Hold a small box loudspeaker under a flat sheet seat so that its angle can be set by hand and then locked. The loudspeaker is 66 mm wide and weighs 155 g. It has an M4 insert in each side, 14 mm ahead of its back, and these two form its pivot; its top is 27 mm above them.

The seat is 42 mm above the pivot, 60 mm wide, with two M3 through screws 30 mm apart, 4.5 mm ahead of the pivot line. Their nuts sit underneath and are 4 mm high. The loudspeaker normally leans back 7°. It rides on a robot's head that tilts ±30° indoors. One is made each year.

A U-shaped strip does the job: its back goes against the seat, and its arms reach down both sides of the case. The inside width is 66 mm, so tightening the two M4 screws pinches the case and friction holds the angle.

The arms should be thin enough to pull in, yet stiff enough to keep the loudspeaker steady. Steel DC01 at 1.5 mm does this; aluminium would need about 2.2 mm for the same stiffness.

The strip is 17 mm wide. This leaves 2.3 mm of metal ahead of the M3 holes, which lie off the pivot line. The arms end 8.5 mm below the pivot, with corners rounded to 5 mm.

Below the bracket's back there are about 12 mm to the leaning case, enough for the 4 mm nuts. It is laser-cut, bent twice with a 2 mm inside radius, and painted black because bare steel would rust.

CAD program (FreeCAD, mm):

```python
"""Speaker bracket.

The origin lies on the head's tilt axis, midway between the arms; +x is forward and +z up.
The loudspeaker's pivot line is 113 ahead of the origin and 76 below it.
"""

import FreeCAD as App
import Part
from FreeCAD import Vector

Y = Vector(0, 1, 0)
Z = Vector(0, 0, 1)
BOTH = (-1, 1)


def seats(normal, points):
    """Places of holes and of what goes into them; the normal points out of the face."""
    return [(Vector(*p), normal) for p in points]


CLEAR = {2: 2.4, 3: 3.4, 4: 4.5, 5: 5.5}
CORNER_R = 5  # outer corners at the lower ends of the arms
SPEAKER_X = 113
SPEAKER_Z = -76
SPEAKER_W = 66
HANGER_T = 2
HANGER_FOOT = -34
BRACKET_T = 1.5
BRACKET_W = 17
BEND_R = 2
BRACKET_END = SPEAKER_Z - BRACKET_W / 2
BRACKET_SCREWS = seats(Z, [(117.5, s * 15, HANGER_FOOT + HANGER_T) for s in BOTH])
SPEAKER_SCREWS = [seats(Y * s, [(SPEAKER_X, s * (SPEAKER_W / 2 + BRACKET_T), SPEAKER_Z)])[0] for s in BOTH]


def bore(seat, d, depth, start=0):
    point, normal = seat
    return Part.makeCylinder(d / 2, depth, point - normal * start, normal * -1)


def block(width, top, radius):
    """A block as wide as the strip, from the ends of the arms up to top, with rounded upper edges."""
    box = Part.makeBox(BRACKET_W, width, top - BRACKET_END,
                       Vector(SPEAKER_X - BRACKET_W / 2, -width / 2, BRACKET_END))
    edges = [e for e in box.Edges if e.BoundBox.ZMin > top - 0.1 and e.BoundBox.YLength < 0.1]
    return box.makeFillet(radius, edges)


outside = block(SPEAKER_W + 2 * BRACKET_T, HANGER_FOOT, BEND_R + BRACKET_T)
inside = block(SPEAKER_W, HANGER_FOOT - BRACKET_T, BEND_R)
bracket = outside.cut(inside)

corners = [e for e in bracket.Edges if e.BoundBox.ZMax < BRACKET_END + 0.1 and e.BoundBox.XLength < 0.1]
bracket = bracket.makeFillet(CORNER_R, corners)

holes = [bore(seat, CLEAR[4], BRACKET_T) for seat in SPEAKER_SCREWS]
holes += [bore(seat, CLEAR[3], BRACKET_T, HANGER_T) for seat in BRACKET_SCREWS]
bracket = bracket.cut(holes)

result = bracket
Part.show(result)
```
